The metal nose of a cable plug enters a switch port first, guides the plug in and carries the cable's screen across. The port takes a D-shaped outline 31.4 mm wide and 5.2 high, with ends slanted 15 degrees and 1.5 mm corners. Measured from the panel, the nose has to reach 1.2 mm into it.
Behind the panel, a two-part shell offers a groove from 5.5 to 7.6 mm, 6.8 mm high and at least 34 mm wide, which it shares with the plate of a plastic insulator 1.5 mm thick. A conductive gasket presses on the nose between 4.1 and 5.1 mm. A tongue 1.5 mm thick stands in the middle, and the port's springs need 1 mm above and below it. The plug is mated 200 times; output is 100,000 a year.

Springs and tongue need 1.5 + 2 x 1 = 3.5 mm inside an outline 5.2 mm high, so the wall must be thin. I draw the nose from 0.4 mm DC01 steel, which leaves 4.4 mm inside and 3.6 mm at the turned-in mouth. A drawn cup has no seam to open or leak, and the process suits the volume. Nickel plating follows, for contact and against rust.

The cup's root spreads into a flange of 33.8 x 6.6 mm, which lies in the shell's groove ahead of the insulator's plate and takes the push and pull of mating. The bend reaches forward to 5.2 mm behind the panel, so the gasket sits on straight wall.

The last 0.55 mm of the nose turns in at 30 degrees, about 0.3 mm a side, to lead it into the port. This is the tapered end of the drawn cup with its bottom trimmed off.

The part in OpenSCAD (millimetres):

```openscad
// Nose shield.

$fn = 96;

NOSE_Y = -1.2;
NOSE_W = 31.6;
NOSE_H = 5.2;
NOSE_R = 1.5;
NOSE_SLANT = 15;
SHIELD_T = 0.4;
SHIELD_BEND = 0.4;
FLANGE_Y = 5.6;
FLANGE_SIZE = [33.8, 6.6];
MOUTH_L = 0.55;
MOUTH_ANGLE = 30;  // the shield's mouth is turned in, to lead it into the port

eps = 0.01;
steps = $fn / 4;  // facets in each corner and bend

// The nose's keyed outline at y, wide side up, about its middle.
function d_shape(grow, y) =
    let (
        z = NOSE_H / 2 - NOSE_R,
        top = (NOSE_W + NOSE_R / 2) / 2 - NOSE_R * (tan(NOSE_SLANT) + 1 / cos(NOSE_SLANT)),
        bottom = top - 2 * z * tan(NOSE_SLANT),
        // centre x, centre z, start angle, end angle
        corners = [
            [top, z, -NOSE_SLANT, 90],
            [-top, z, 90, 180 + NOSE_SLANT],
            [-bottom, -z, 180 + NOSE_SLANT, 270],
            [bottom, -z, 270, 360 - NOSE_SLANT]
        ]
    )
    [
        for (c = corners, i = [0:steps])
            let (a = c[2] + (c[3] - c[2]) * i / steps)
            [c[0] + (NOSE_R + grow) * cos(a), y, c[1] + (NOSE_R + grow) * sin(a)]
    ];

// Skins the nose's outline through [grow, y] stations, in order of rising y.
module loft(stations) {
    rings = [for (s = stations) d_shape(s[0], s[1])];
    n = len(rings[0]);
    last = len(rings) - 1;
    polyhedron(
        points = [for (ring = rings, p = ring) p],
        faces = concat(
            [[for (i = [n - 1:-1:0]) i]],
            [
                for (k = [0:last - 1], i = [0:n - 1])
                    let (a = k * n + i, b = k * n + (i + 1) % n)
                    each [[a, b, b + n], [a, b + n, a + n]]
            ],
            [[for (i = [0:n - 1]) last * n + i]]
        ),
        convexity = 4
    );
}

// The shield's outside, or what lies grow from it, from a root that flares
// out with the given bend radius to a mouth that turns in.
module nose_form(grow, root_y, mouth_y, bend) {
    knee = NOSE_Y + MOUTH_L - grow * tan(MOUTH_ANGLE / 2);
    loft(concat(
        [
            [grow - (knee - mouth_y) * tan(MOUTH_ANGLE), mouth_y],
            [grow, knee]
        ],
        [
            for (i = [0:steps])
                let (a = 90 * i / steps)
                [grow + bend * (1 - cos(a)), root_y - bend * (1 - sin(a))]
        ],
        [[grow + bend, root_y + eps]]
    ));
}

module flange() {
    translate([0, FLANGE_Y + SHIELD_T, 0])
        rotate([90, 0, 0])
            linear_extrude(SHIELD_T)
                offset(r = NOSE_R)
                    offset(delta = -NOSE_R)
                        square(FLANGE_SIZE, center = true);
}

difference() {
    union() {
        flange();
        nose_form(0, FLANGE_Y, NOSE_Y, SHIELD_BEND);
    }
    nose_form(-SHIELD_T, FLANGE_Y + SHIELD_T, NOSE_Y - eps, SHIELD_BEND + SHIELD_T);
}
```
